Main upright plate of an 8.6 t warehouse truck's chassis, one on each side. Positions run forward from the truck's rear face and up from the floor.

- Load wheel axle: 45 mm, at 1,615 forward, 171.5 up. One wheel can carry 60 kN, shared with a second plate outside it.
- Wheel brake: four M10 screws on a 90 mm radius round the axle.
- Mast crossbeam: welded to the inner face, 1,205 to 1,256 up, 1,345 to 1,595 forward. It pulls forward with 14 kN per plate.
- Cabinet deck: rests at 668 up over the rear 790 mm; M12 screws from above at 80, 380 and 600 forward.
- Ballast slabs inside: M20 bolts at 110 and 450 forward, 126 and 279 up.
- Leg covers: weld on at 314 up, from 790 to 1,485 forward and from 1,745 to the leg's front at 1,822. The wheel stands up between them.
- Brake and switch leads cross the plate.
- Rear plate: 19 mm thick, welds on behind the rear edge up to 210. Above it lies the 3 mm rear cover, with M6 screws into the edge at 265 and 510 up.
- Emergency stop box on the outer face: two M6 screws into the plate at 1,285 and 1,379 forward, 1,050 up.
- Dry hall; 40 a year.

The plate has to join axle, deck and mast beam, so leg, upright and brace are one outline. That leaves no joint to weld at the root of the upright. Only the leg cover's weld crosses its face there, below the window, where the plate is far wider.

It is 31.75 mm S355, plasma cut and then drilled. At 40 a year this needs no tooling. Beside the window the upright is 235 wide. The beam's 14 kN acts 829 above the window's foot: 11.6 kNm / 292,000 mm³ = 40 MPa, even if the brace did nothing.

The thickness also serves the M12 deck threads in the top edge, which keep 9.9 mm of steel on each side. The window between upright and brace has 5 mm corner radii.

The axle hole is 45.5 mm and is drilled in line with the outer plate after welding. The edge threads lie at mid-thickness and every other hole goes straight through, so one piece serves both sides. Ballast holes are 22 mm for M20, and the leads have 14 and 22 mm holes.

CAD program (CadQuery, mm):

```python
"""Side plate. x = 0 is the truck's rear face and forward is -x; z = 0 is the floor."""

import cadquery as cq

PITCH = {3: 0.5, 4: 0.7, 5: 0.8, 6: 1.0, 8: 1.25, 10: 1.5, 12: 1.75, 16: 2.0, 20: 2.5}
T3 = 3.04
T13 = 12.7
T19 = 19.05
T32 = 31.75
T152 = 152.4
CLEAR = 45
TOP = 668
BODY_X, LEG_X, LEG_TOP = -790, -1835, 314
SIDE_OUT = 545
SIDE_Y = SIDE_OUT - T32 / 2
UPRIGHT_TOP = 1256
BUMPER = 210
DECK_BOLTS = (-600, -380, -80)
SLAB_X = -280
SLAB_BOLT = 170
SLAB_Z = [CLEAR + 5 + (k + 0.5) * T152 for k in range(2)]
SLAB_BOLTS = [(SLAB_X + s * SLAB_BOLT, z) for z in SLAB_Z for s in (-1, 1)]
LEG_STOP, BRACE_STOP = (-1794, 615), (-1332, 1050)
AXLE_X = -1615
LOAD_D = 343
AXLE_Z = LOAD_D / 2
AXLE_HOLE = 45.5
WHEEL_BRAKE_R = 90
BRAKE_LEAD_Z = AXLE_Z + 95
PLATE_Z = 494
LOW_SCREWS = [(s * SIDE_Y, 265) for s in (-1, 1)]
LOW_KNOBS = [(y, PLATE_Z + T32 / 2) for y in (-SIDE_Y, 0, SIDE_Y)]


def through(body, points, d):
    """Holes right through the plate's thickness, at (x, z) points."""
    side = cq.Workplane("XZ", origin=(0, -T32 / 2, 0))
    return body.copyWorkplane(side).pushPoints(points).hole(d)


def tap(body, face, points, d, depth):
    """Blind threads, with the core hole three pitches deeper."""
    body = body.copyWorkplane(face).pushPoints(points).hole(d, depth)
    core = round(d - PITCH[d] + 0.01, 1)
    return body.copyWorkplane(face).pushPoints(points).hole(core, depth + 3 * PITCH[d])


window = (
    cq.Workplane("XZ", origin=(0, T32 / 2, 0))
    .polyline([(-1318, 959), (-1215, 654), (-1215, 402), (-960, 531), (-960, 673)])
    .close()
    .extrude(T32)
    .edges("|Y")
    .fillet(5)
)

p = (
    cq.Workplane("XZ", origin=(0, T32 / 2, 0))
    .polyline([
        (LEG_X + T13, CLEAR), (-T19, CLEAR), (-T19, BUMPER), (-T3, BUMPER), (-T3, TOP), (BODY_X, TOP), (BODY_X, 740),
        (-1453, UPRIGHT_TOP), (-1602, UPRIGHT_TOP), (-1602, 1006), (-1486, 724), (-1450, 580), (-1450, LEG_TOP), (LEG_X + T13, LEG_TOP),
    ])
    .close()
    .extrude(T32)
    .cut(window)
)
p = through(p, [(BODY_X, TOP)], 8)  # clears the deck's edge
p = through(p, [(AXLE_X, AXLE_Z)], AXLE_HOLE)
p = through(p, [(LEG_STOP[0], 240), (-860, 150)], 22)  # cable ways
p = through(p, [(AXLE_X, BRAKE_LEAD_Z)], 14)
p = (
    p.copyWorkplane(cq.Workplane("XZ", origin=(AXLE_X, -T32 / 2, AXLE_Z)))
    .polarArray(WHEEL_BRAKE_R, 45, 360, 4)
    .hole(11)
)
p = through(p, SLAB_BOLTS, 22)
p = through(p, [(BRACE_STOP[0] + s * (110 / 2 - 8), BRACE_STOP[1]) for s in (-1, 1)], 6)
p = tap(p, cq.Workplane("XY", origin=(0, 0, TOP)), [(x, 0) for x in DECK_BOLTS], 12, 26)
p = tap(p, cq.Workplane("YZ", origin=(-T3, 0, 0)), [(0, z) for _, z in (LOW_KNOBS[0], LOW_SCREWS[0])], 6, 12)

result = p
```
